The front end of a robot's sliding boom, a rectangular steel tube of 160 × 80 mm with 5 mm walls and 10 mm outer corner radii, has to be closed for good so that rain and dust stay out and the end keeps its shape. Side plates lie flat against the tube's 160 mm sides and run on past its end. A tilting lever swings close to the upper edge, so nothing may stand more than 10 mm ahead of the tube. Forty a year are wanted.

A plate welded on the tube's end does both jobs. I make it 155 × 75 mm from 4 mm S355, the same steel as the tube, so the weld needs no special care.

The size is chosen for the weld. The plate laps half of the 5 mm wall, so it can't fall into the tube, and leaves a 2.5 mm ledge all round for the bead. A full-size plate would push the bead outward, into the side plates. The corners have 7.5 mm radii and keep the ledge even round the bends.

At 4 mm it stays well inside the 10 mm that the lever allows. It has no holes. Laser cutting gives the outline without tooling, and the cap is powder-coated together with the boom.

The part in CadQuery (millimetres):

```python
"""Inner boom cap."""

import cadquery as cq

CAP_PLATE_T = 4
INNER_W = 80
INNER_H = 160
INNER_WALL = 5

length = INNER_W - INNER_WALL
width = INNER_H - INNER_WALL
t = CAP_PLATE_T
corner = 1.5 * INNER_WALL

result = (
    cq.Workplane("XY")
    .rect(length, width)
    .extrude(t)
    .edges("|Z")
    .fillet(corner)
)
```
